The frame holds a robot head's drives. Datum: quill axis, y back, z 0 at the drives' seats.

- On z 0: quill housing, spigot 58, M4 on 68; gearbox, nose 44, at (84.6, −8.1), M4 on 66, shifts 1 mm for its belt; lift-screw bearings, 22 × 12 together, at (−44, 0), retainer M4 at y ±17, lock nut 18 across below; rod 12 at (41, 11); sensor post, M4 at (−12, −42.2), (2, −42.2).
- Under z −16: lift motor's plate, M4 at (−98 ±14, ±30), the 40 mm square motor rising through; cover, M4 at (±28, −41), (±62, 37).
- Behind, y 58: saddle, M6 at x ±30, z −79 and x ±50, z 42; dowels x ±52, z −35.
- On y 46: column, M5 at x ±14, z 34, 104; board, M3 at x −113, −43, z 88; earth, M5 at x 92, z 70.
- Top, z 111.3: deck, M4 at x ±30, ±85.
- Ends, x ±124: M3 at y 49.6, z 24.

Lift thrust 520 N; 300 a year.

The drives' seats must stay square to the saddle's face, so shelf and wall are one piece: a T-shaped extrusion in 6063-T6, sawn 248 mm long and anodised. Anodising insulates, so a spot 12 mm across round the earth screw on y 46 is masked and stays bare metal. Back and shelf are milled square, and all the seats are bored in one set-up, which keeps quill and lift screw parallel.

The shelf is 16 mm thick. The bearing seat takes 11.2 mm of that, so the pair stands 0.8 mm proud for its retainer to clamp, and 4.8 mm is left underneath. Strength is no issue: 520 N on 46 mm gives 520 × 46 / (248 × 16² / 6) = 2.3 MPa at the wall.

A notch 46 mm wide, open at the left end, lets the motor stand up through the shelf and move to tighten its belt. The gearbox's hole is 48 mm for the same reason.

The wall is 12 mm thick. Over the saddle's dowels it has one round hole and one slot.

CAD program (FreeCAD, mm):

```python
"""Head frame."""

import math
import FreeCAD as App
import Part
from FreeCAD import Vector

UP = Vector(0, 0, 1)
DOWN = Vector(0, 0, -1)
RIGHT = Vector(1, 0, 0)
LEFT = Vector(-1, 0, 0)
BACK = Vector(0, 1, 0)
PITCH = {2.5: 0.45, 3: 0.5, 4: 0.7, 5: 0.8, 6: 1, 8: 1.25}
CLEAR = {2.5: 2.9, 3: 3.4, 4: 4.5, 5: 5.5, 6: 6.6, 8: 9}
COUNTERBORE = {3: 6, 4: 7.5, 5: 9, 6: 11}
LEAD_IN = 0.5
TAP_RUN_OUT = 3  # pitches of core hole under a blind thread
REAM_STOCK, REAM_RUN_OUT = 0.2, 1
DOWEL_D, DOWEL_L = 6, 16
DOWEL_SLOT_W, DOWEL_SLOT_RUN = 6.02, 2  # 6 F8 across, for the second dowel of each pair
SHEET = 2
THICK = 4
PROUD = 0.8  # a bearing pair stands out of its seat, so that the retainer clamps the narrowest pair too; its screws are drawn evenly to 0.6 N m
B7900_BORE, B7900_OUTSIDE, B7900_WIDTH = 10, 22, 6
LOCK_NUT_D = {10: 18, 12: 21, 15: 24}  # GUK
THETA_ANGLE = -5.5  # the line of theta's belt
SENSOR_H = 7
SENSOR_SCREW = 10
SENSOR_GAP = 1.2
STANDOFF_FREE_BOARD = (-78, 88)
Y_HALF = 56
Y_MIDDLE = 181
Y_TOP = Y_MIDDLE + Y_HALF
CHAIN_PITCH, CHAIN_BEND = 30, 5  # bend: hinges between the runs


def chain_rise(pitch, bend):
    return pitch / math.tan(math.pi / 2 / bend)


FRAME_EARTH = (92, 70)
HEAD_ORIGIN_Z = 216
FRAME_HALF, FRAME_FRONT, SHELF_T, FRAME_WALL, FRAME_T, FRAME_LOW = 124, -48, 16, 46, 12, -86
DECK_TOP = Y_TOP + SHEET + chain_rise(CHAIN_PITCH, CHAIN_BEND) - HEAD_ORIGIN_Z
FRAME_TOP = DECK_TOP - THICK
SADDLE_LOW_SCREWS, SADDLE_TOP_SCREWS, SADDLE_DOWELS = [(-30, -79), (30, -79)], [(-50, 42), (50, 42)], [(-52, -35), (52, -35)]
COVER_BOSSES, COVER_SIDE_SCREW = [(-28, -41), (28, -41), (-62, 37), (62, 37)], (49.6, 24)
DECK_SCREWS = (-85, -30, 30, 85)
Z_SCREW_X = -44
Z_BELT_C = 54
THETA_BELT_C = 85
Z_MOTOR_X, MOTOR_NOTCH = Z_SCREW_X - Z_BELT_C, 23
MOTOR_PLATE_SCREWS = (28, 60)
BELT_ADJUST = 2
Z_RETAINER_SCREWS = 34
ROD_AT, ROD_D, ROD_SEAT = (41, 11), 12, 4
COLUMN_SCREWS = [(x, z) for x in (-14, 14) for z in (34, 104)]
HOUSING_SPIGOT = 58
HOUSING_CIRCLE = 68
VANE_R = 30
POST_T = 8
POST_SCREWS = (-7, 7)
GEAR_NOSE = 44
GEAR_CIRCLE = 66
BOARD_SCREWS = 70
GEAR_IN_HEAD = App.Placement(Vector(), App.Rotation(UP, THETA_ANGLE)) * App.Placement(Vector(THETA_BELT_C, 0, 0), App.Rotation())
POST_IN_HEAD = Vector(-SENSOR_SCREW / 2, -VANE_R - SENSOR_GAP - SENSOR_H - POST_T, 0)
HEAD_BOARD = STANDOFF_FREE_BOARD


# way: the face's outward normal
def drilled(d, depth, way, at):
    return [Part.makeCylinder(d / 2, depth, Vector(p), -way) for p in at]


def tapped(size, depth, way, at, through=False):
    tools = drilled(size, depth, way, at)
    if not through:
        tools += drilled(size - PITCH[size], depth + TAP_RUN_OUT * PITCH[size], way, at)
    return tools


def clearance(size, depth, way, at, sink=0):
    tools = drilled(CLEAR[size], depth, way, at)
    if sink:
        tools += drilled(COUNTERBORE[size], sink, way, at)
    return tools


def bored(d, depth, way, at):
    lead_ins = [Part.makeCone(d / 2 + LEAD_IN, d / 2, LEAD_IN, Vector(p), -way) for p in at]
    return drilled(d, depth, way, at) + lead_ins


def reamed(d, depth, way, at):
    return bored(d, depth, way, at) + drilled(d - REAM_STOCK, depth + REAM_RUN_OUT, way, at)


def over_dowels(way, at):
    """For two dowels that stand in another piece: a reamed hole, and a slot that points at it and takes up the scatter of their distance."""
    hole, slot = [Vector(p) for p in at]
    depth = DOWEL_L / 2 + 0.5
    along = (slot - hole).normalize()
    a, b = slot - along * (DOWEL_SLOT_RUN / 2), slot + along * (DOWEL_SLOT_RUN / 2)
    tip = along * (DOWEL_SLOT_W / 2)
    side = way.cross(along) * (DOWEL_SLOT_W / 2)
    profile = Part.Wire([
        Part.LineSegment(a - side, b - side).toShape(),
        Part.Arc(b - side, b + tip, b + side).toShape(),
        Part.LineSegment(b + side, a + side).toShape(),
        Part.Arc(a + side, a - tip, a - side).toShape(),
    ])
    return reamed(DOWEL_D, depth, way, [hole]) + [Part.Face(profile).extrude(way * -depth)]


def circle_of(d, angles):
    return [Vector(d / 2 * math.cos(math.radians(a)), d / 2 * math.sin(math.radians(a)), 0) for a in angles]


def corners_of(length, width):
    return [(i * length / 2, j * width / 2) for i in (-1, 1) for j in (-1, 1)]


SQUARE = (45, 135, 225, 315)
NUT_ANGLES = (60, 120, 240, 300)


def upright(points, y):
    return [Vector(x, y, z) for x, z in points]


FRAME_BACK = FRAME_WALL + FRAME_T
FRAME_SECTION = [(FRAME_FRONT, -SHELF_T), (FRAME_WALL, -SHELF_T), (FRAME_WALL, FRAME_LOW), (FRAME_BACK, FRAME_LOW), (FRAME_BACK, FRAME_TOP),
                 (FRAME_WALL, FRAME_TOP), (FRAME_WALL, 0), (FRAME_FRONT, 0)]
GEAR_SCREWS = circle_of(GEAR_CIRCLE, SQUARE)
FRAME_HOLES = {
    "housing seat": bored(HOUSING_SPIGOT, SHELF_T, UP, [(0, 0, 0)]),
    "housing": tapped(4, 10, UP, circle_of(HOUSING_CIRCLE, NUT_ANGLES)),
    "gear nose": drilled(GEAR_NOSE + 2 * BELT_ADJUST, SHELF_T, DOWN, [GEAR_IN_HEAD.multVec(Vector(0, 0, -SHELF_T))]),
    "gear": tapped(4, 10, UP, [GEAR_IN_HEAD.multVec(p) for p in GEAR_SCREWS]),
    "lock nut": drilled(LOCK_NUT_D[B7900_BORE] + 1.5, SHELF_T, UP, [(Z_SCREW_X, 0, 0)]),
    "bearing seat": bored(B7900_OUTSIDE, 2 * B7900_WIDTH - PROUD, UP, [(Z_SCREW_X, 0, 0)]),
    "retainer": tapped(4, 9, UP, [(Z_SCREW_X, s * Z_RETAINER_SCREWS / 2, 0) for s in (-1, 1)]),
    "rod seat": bored(ROD_D, ROD_SEAT, UP, [(*ROD_AT, 0)]),
    "rod": clearance(5, SHELF_T, DOWN, [(*ROD_AT, -SHELF_T)]),
    "sensor post": clearance(4, SHELF_T, UP, [POST_IN_HEAD + Vector(x, POST_T / 2, 0) for x in POST_SCREWS]),
    "motor plate": tapped(4, 10, DOWN, [(Z_MOTOR_X + x, y, -SHELF_T) for x, y in corners_of(*MOTOR_PLATE_SCREWS)]),
    "lower cover": tapped(4, 10, DOWN, [(*p, -SHELF_T) for p in COVER_BOSSES]),
    "saddle low": clearance(6, FRAME_T, BACK, upright(SADDLE_LOW_SCREWS, FRAME_BACK)),
    "saddle top": tapped(6, FRAME_T, BACK, upright(SADDLE_TOP_SCREWS, FRAME_BACK), True),
    "saddle dowel": over_dowels(BACK, upright(SADDLE_DOWELS, FRAME_BACK)),
    "earth": tapped(5, FRAME_T, BACK, upright([FRAME_EARTH], FRAME_BACK), True),
    "column": clearance(5, FRAME_T, BACK, upright(COLUMN_SCREWS, FRAME_BACK), 5.4),
    "board": tapped(3, FRAME_T, BACK, [(HEAD_BOARD[0] + s * BOARD_SCREWS / 2, FRAME_BACK, HEAD_BOARD[1]) for s in (-1, 1)], True),
    "deck": tapped(4, 10, UP, [(x, FRAME_WALL + FRAME_T / 2, FRAME_TOP) for x in DECK_SCREWS]),
    "cover left": tapped(3, 8, LEFT, [(-FRAME_HALF, *COVER_SIDE_SCREW)]),
    "cover right": tapped(3, 8, RIGHT, [(FRAME_HALF, *COVER_SIDE_SCREW)]),
}

section = [Vector(-FRAME_HALF, y, z) for y, z in FRAME_SECTION]
frame = Part.Face(Part.makePolygon(section + section[:1])).extrude(Vector(2 * FRAME_HALF, 0, 0))

notch_start = -FRAME_HALF - 12
notch = Part.makeBox(Z_MOTOR_X + MOTOR_NOTCH - notch_start, 2 * MOTOR_NOTCH, SHELF_T, Vector(notch_start, -MOTOR_NOTCH, -SHELF_T))
notch = notch.makeFillet(8.5, [e for e in notch.Edges if e.BoundBox.ZLength > SHELF_T / 2])
frame = frame.cut(notch)

for tools in FRAME_HOLES.values():
    for tool in tools:
        frame = frame.cut(tool)
frame = frame.removeSplitter().Solids[0]

# lead-in of the dowel slot
slot_mouth = upright(SADDLE_DOWELS, FRAME_BACK)[1]
slot_edges = [e for e in frame.Edges
              if abs(e.CenterOfMass.y - FRAME_BACK) < 0.001 and (e.CenterOfMass - slot_mouth).Length < DOWEL_SLOT_W]
frame = frame.makeChamfer(LEAD_IN, slot_edges)

result = frame
Part.show(result)
```
